Eight thousand times a year, a ball bearing has to be held in the end of a steel roller tube of 60 mm outside diameter, whose bore scatters from 55.75 to 56.15 mm. The bearing is 35 mm across and 10 mm wide, with its outer face 1.5 mm inside the tube's end; it has 18 to 33 microns of radial clearance and must keep some play once fitted. A fixed 20 mm shaft passes through, the load is up to 1,226 N radially plus sideways knocks from stock, and coolant and chips are about.

At this number a mould pays, and plastic can absorb the tube's scatter. I choose PA6-GF30, moulded to size as a cup with even walls: a skirt of about 2.5 mm, a hub of about 2 mm and, between them, twelve ribs 1.2 mm thick at the back, cored from behind.

Twelve slim crush ribs on the skirt grip the bore, measuring 56.4 mm over the crests at the rim and 56.16 mm at the bearing's inner face. They stand midway between the inner ribs, so their squeeze bends the skirt instead of running straight into the hub and closing the bearing.

The seat tapers from 34.96 to 34.75 mm, which is both draft and press fit. A lip with a 30 mm hole stops the bearing and clears the shaft.

A 59 mm rim bears on the tube's end and fixes the depth. It stays 0.5 mm inside the rolling surface, so stock does not touch it.

The model, in FreeCAD:

```python
"""Bearing housing. A cup with grip ribs, whose rim bears on the shell's end at z = 0; it is cored from behind, between ribs."""

from math import asin, cos, pi, radians, sin, tan
import FreeCAD as App
import Part
from FreeCAD import Vector

ROLLER_D = 60
SHELL_WALL = 2
RIM_D, RIM_T = 59, 1.5
HOUSING_RECESS = 1
HOUSING_WALL, HUB_WALL = 2.5, 2
RIBS, RIB_T, ROOT_R, DRAFT = 12, 1.2, 0.7, 1
GRIP_RIBS, GRIP_R, GRIP_H = RIBS, 0.7, 0.4  # on the skirt, midway between the ribs; they crush, take up the scatter of the tube's bore and spare the bearing
HOUSING_GRIP, BEARING_GRIP, FIT_DRAFT = 0.4, 0.25, 0.6  # interference at the tight end of ribs and seat, and their draft
NOSE_TAPER, LEAD_IN, SEAT_R = 0.6, 0.3, 0.25  # the ribs' noses; mouth and corner of the bearing's seat
BEARING_OD = 35
BEARING_W = 10
BEARING_DEPTH, LIP_HOLE = 1.5, 30  # depth: its face behind the shell's end
SHELL_BORE = ROLLER_D - 2 * SHELL_WALL

slope, fit_slope = tan(radians(DRAFT)), tan(radians(FIT_DRAFT))
crest, seat = (SHELL_BORE + HOUSING_GRIP) / 2, (BEARING_OD - BEARING_GRIP) / 2
skirt, mouth = crest - GRIP_H, seat + BEARING_W * fit_slope
inside, hub = skirt - HOUSING_WALL, seat + HUB_WALL
floor = -BEARING_DEPTH - BEARING_W
back = floor - HOUSING_WALL

ORIGIN, Z = Vector(0, 0, 0), Vector(0, 0, 1)


def polar(r, angle, z=0):
    return Vector(r * cos(angle), r * sin(angle), z)


def arc(centre, r, start, end):
    return Part.Arc(*[centre + polar(r, a) for a in (start, (start + end) / 2, end)])


def window(z, inset):
    """Outline of the window about the X axis, between two ribs, moved inwards by inset."""
    corner_r = 1.5 * ROOT_R
    half = pi / RIBS
    outer = half - asin((RIB_T / 2 + corner_r) / (inside - corner_r))
    inner = half - asin((RIB_T / 2 + corner_r) / (hub + corner_r))
    r = corner_r - inset
    axis = Vector(0, 0, z)
    outer_1 = arc(polar(inside - corner_r, outer, z), r, outer, half + pi / 2)
    inner_1 = arc(polar(hub + corner_r, inner, z), r, half + pi / 2, inner + pi)
    inner_2 = arc(polar(hub + corner_r, -inner, z), r, pi - inner, 3 * pi / 2 - half)
    outer_2 = arc(polar(inside - corner_r, -outer, z), r, -half - pi / 2, -outer)
    outline = [
        arc(axis, inside - inset, -outer, outer),
        outer_1,
        Part.LineSegment(outer_1.EndPoint, inner_1.StartPoint),
        inner_1,
        arc(axis, hub + inset, inner, -inner),
        inner_2,
        Part.LineSegment(inner_2.EndPoint, outer_2.StartPoint),
        outer_2,
    ]
    return Part.Wire([g.toShape() for g in outline])


def revolved(points):
    """Solid of revolution about Z from (radius, z) points."""
    profile = Part.makePolygon([Vector(x, 0, z) for x, z in points])
    return Part.Face(profile).revolve(ORIGIN, Z, 360)


def circles(shape, r, z):
    return [
        e for e in shape.Edges
        if isinstance(e.Curve, Part.Circle) and abs(e.Curve.Radius - r) < 1e-5 and abs(e.Curve.Center.z - z) < 1e-5
    ]


core_top = -HOUSING_RECESS - HOUSING_WALL
core = Part.makeLoft([window(back, 0), window(core_top, (core_top - back) * slope)], True, True)
core = core.makeFillet(ROOT_R, [e for e in core.Edges if all(v.Z > core_top - 1e-5 for v in e.Vertexes)])
cores = [core.rotated(ORIGIN, Z, (i + 0.5) * 360 / RIBS) for i in range(RIBS)]

grip_rib = revolved([
    (0, 0), (0, back), (GRIP_R - NOSE_TAPER, back), (GRIP_R + floor * fit_slope, floor), (GRIP_R, 0), (0, 0),
])
grip_rib = grip_rib.translated(Vector(GRIP_R - crest, 0, 0))  # on the -X side, so that its seam is buried in the skirt
grip_ribs = [grip_rib.rotated(ORIGIN, Z, (i + 0.5) * 360 / GRIP_RIBS) for i in range(GRIP_RIBS)]

housing = revolved([
    (RIM_D / 2, 0), (RIM_D / 2 - RIM_T * slope, RIM_T), (inside, RIM_T), (inside - NOSE_TAPER, -HOUSING_RECESS),
    (mouth + LEAD_IN, -HOUSING_RECESS), (mouth, -BEARING_DEPTH), (seat, floor), (LIP_HOLE / 2, floor),
    (LIP_HOLE / 2, back), (skirt + back * slope, back), (skirt, 0), (RIM_D / 2, 0),
])
housing = housing.makeFillet(ROOT_R, circles(housing, inside - NOSE_TAPER, -HOUSING_RECESS))
housing = housing.makeFillet(SEAT_R, circles(housing, seat, floor))
housing = housing.rotated(ORIGIN, Z, 180 / GRIP_RIBS)  # the skirt's seam goes under a grip rib
housing = housing.fuse(grip_ribs).cut(cores).removeSplitter()

result = housing
Part.show(result)
```
